A toy car's gearbox needs the front half of its split case, 100,000 a year, to hold a 280-size motor (24.2 mm can, 18.3 mm across flats, 30.8 mm long), its worm and a worm wheel 21 mm across its tips against the rear half. From the twist shaft's axis (3.5 mm hexagon), in the split plane, the worm's axis lies 13 mm up, the wheel's pin at x = -19.2 on the shaft's level, the motor's face at x = -9.2 and the worm's 3 mm stub from x = -25.2 to -29.2; the rear half has holes for 2.6 x 8 mm self-tapping screws at (-35.5, -3.9), (19.5, -5.2), (-34.5, 13.6) and (27, 19.8), and 2.5 mm locating holes at (8, -5.2) and (-20, 20.8). A bearing plate rests 22.1 mm in front on the two lower screw points, a spur wheel's hub ends 12.6 mm in front, an 11.9 mm pinion passes out forwards, and the worm thrusts with up to 16 N.

Splitting the case on the worm's axis lets motor, worm and wheel be laid in, and lets the half draw straight from its mould without slides. ABS is stiff enough for 16 N and takes self-tapping screws.

- Chambers with 1.5 mm walls stand on a 1.6 mm flange. The motor's pocket closes on the can's flats, so the motor can't turn.
- A half bearing of 3.15 mm carries the worm's stub, so that the worm isn't held at the motor alone.
- The two lower screw bosses run on to 22.1 mm and carry the bearing plate, which saves separate pillars.
- A boss round the shaft ends at 12.4 mm, 0.2 mm short of the spur wheel's hub, and limits its float. The shaft passes clear through a 5 mm hole.
- A 13.2 mm opening lets the pinion out.
- Two 2.4 mm pegs line up the halves before the screws go in.

The part in CadQuery (millimetres):

```python
"""Worm case front. The origin lies in the split plane, 3.4 mm below the twist shaft's axis; y points up and z to the front."""

import math
import cadquery as cq

SLANT = 35  # the twist axis points up and outward by this angle; the shaft's height follows from it
WALL = 1.6
DRAFT, LEAST_DRAFT = 1, 0.6
PLAY = 0.2
SCREW_L = 8
PILOT = 2.15
BOSS_D = 5.4
MOTOR_280 = (24.2, 18.3, 30.8, 6, 3.5, 10, 8, 2)
BEVEL_MODULE = 0.8
BEVEL_TEETH = (12, 36)
BEVEL_HEEL = -23
SPUR_MODULE, SPUR_TEETH, SPUR_FACES = 0.8, (12, 36), (14.6, 20.6)
WORM_MODULE, WORM_D, WORM_L, WORM_STUB, WORM_WHEEL_TEETH = 0.5, 6, 12, 3, 40
TWIST_MOTOR_X = -9.2
TWIST_SCREWS = [(-35.5, -0.5), (19.5, -1.8), (-34.5, 17), (27, 23.2)]  # the first two carry the bearing plate too
TWIST_PEGS = [(8, -1.8), (-20, 24.2)]
PLATE_Z = 22.1
SHAFT_AF = 3.5
SHAFT_HUB = 7.4
FOOT_Z = -6.5
CASE_FOOT = (34, -0.5)


def sin(angle):
    return math.sin(math.radians(angle))


def cos(angle):
    return math.cos(math.radians(angle))


def tan(angle):
    return math.tan(math.radians(angle))


def post(x, y, root, tip, d, draft=DRAFT):
    """A boss, peg or cored hole along z: d across at its tip, wider toward its root."""
    height = abs(tip - root)
    way = cq.Vector(0, 0, math.copysign(1, tip - root))
    return cq.Workplane(obj=cq.Solid.makeCone(d / 2 + height * tan(draft), d / 2, height, cq.Vector(x, y, root), way))


def bore(x, y, mouth, end, d):
    """A cored hole or a journal along z: d across at its mouth or root, with the least draft."""
    return post(x, y, mouth, end, d - 2 * abs(end - mouth) * tan(LEAST_DRAFT), LEAST_DRAFT)


def pad(x0, x1, y0, y1, root, tip, draft=DRAFT):
    """A rib, block or pocket along z: x0 to x1 by y0 to y1 at its tip, wider toward its root."""
    grow = abs(tip - root) * tan(draft)
    return (
        cq.Workplane("XY", origin=((x0 + x1) / 2, (y0 + y1) / 2, root))
        .rect(x1 - x0 + 2 * grow, y1 - y0 + 2 * grow)
        .workplane(offset=tip - root)
        .rect(x1 - x0, y1 - y0)
        .loft(ruled=True)
    )


BEVEL_R = [BEVEL_MODULE * teeth / 2 for teeth in BEVEL_TEETH]
SHAFT_Z = BEVEL_R[1] * cos(SLANT) + BEVEL_HEEL * sin(SLANT) + BEVEL_R[0]
SHAFT_AT = (0, SHAFT_Z)
LAY_AT = (-SPUR_MODULE * sum(SPUR_TEETH) / 2, SHAFT_Z)
WORM_WHEEL_R = WORM_MODULE * WORM_WHEEL_TEETH / 2
WORM_Y = LAY_AT[1] + WORM_WHEEL_R + WORM_D / 2
WORM_X = LAY_AT[0] + WORM_L / 2
SPUR_BACK = SPUR_FACES[0] - 2


def along_worm(x0, x1, d):
    return cq.Workplane("YZ", origin=(x0, WORM_Y, 0)).circle(d / 2).extrude(x1 - x0)


def worm_chambers(wall):
    """The room for motor, worm and wheel in the front half of the worm case, larger by wall."""
    can, flats, length = MOTOR_280[:3]
    x0, x1, start = TWIST_MOTOR_X - 0.05, TWIST_MOTOR_X + length + 0.1, 0 if wall else -1
    motor = along_worm(x0 - wall - 1, x1 + wall + 1, can + 0.06 + 2 * wall).intersect(
        pad(x0 - wall, x1 + wall, WORM_Y - flats / 2 + 0.02 - wall, WORM_Y + flats / 2 - 0.02 + wall, start, 15, draft=0.5)
    )
    worm = pad(WORM_X - WORM_L - 0.2 - wall, x0 - 1.5, WORM_Y - 5, WORM_Y + 4.2 + wall, start, 4.3 + wall)
    wheel = post(*LAY_AT, start, 4.2 + wall, 2 * (WORM_WHEEL_R + 1 + wall))
    stub = along_worm(WORM_X - WORM_L - 4.3 - wall, x0, WORM_STUB + 0.15 + 2 * wall)
    return motor.union(worm).union(wheel).union(stub)


top, end, wide = WORM_Y + MOTOR_280[1] / 2 + 1.4, TWIST_MOTOR_X + MOTOR_280[2], CASE_FOOT[0] + 4.8
right = TWIST_SCREWS[3][0] + 3.3
flange = [(-wide, FOOT_Z, 1), (wide, FOOT_Z, 1), (wide, 0, 2), (right, 5, 0), (right, top, 3.4), (-24, top, 3), (-wide, TWIST_SCREWS[2][1] + 2.8, 3)]

case = cq.Workplane("XY").polyline([(x, y) for x, y, r in flange]).close().extrude(WALL)
for x, y, r in flange:
    if r:
        case = case.edges(cq.selectors.NearestToPointSelector((x, y, WALL / 2))).fillet(r)

front = cq.Workplane("XY").box(200, 200, 100, centered=(True, True, False))
case = case.union(worm_chambers(1.5).intersect(front))
for (x, y), z in zip(TWIST_SCREWS, (PLATE_Z, PLATE_Z, SCREW_L, SCREW_L)):
    case = case.union(post(x, y, 1, z, BOSS_D, 0.6))
case = case.union(post(*SHAFT_AT, 1, SPUR_BACK - PLAY, SHAFT_HUB, 0.6))  # behind the spur wheel

case = case.cut(worm_chambers(0))
case = case.cut(along_worm(TWIST_MOTOR_X - 3, TWIST_MOTOR_X + 1, MOTOR_280[6] + 0.1))
case = case.cut(pad(end - 1, end + 5, WORM_Y - 4.4, WORM_Y + 4.4, -1, 9.6))  # for the motor's rear bearing and terminals
case = case.cut(bore(*SHAFT_AT, -1, 15, SHAFT_AF + 1.5))  # the twist shaft passes clear
for x, y in TWIST_SCREWS:
    case = case.cut(bore(x, y, 0, PLATE_Z / 2, PILOT))
for x, y in TWIST_SCREWS[:2]:
    case = case.cut(bore(x, y, PLATE_Z, PLATE_Z / 2, PILOT))
case = case.cut(cq.Workplane("XY").center(*LAY_AT).circle((SPUR_MODULE * SPUR_TEETH[0] + 3.6) / 2).extrude(10))  # for the spur pinion
case = case.union(cq.Workplane("XY").pushPoints(TWIST_PEGS).circle(2.4 / 2).extrude(-WALL))

result = case
```
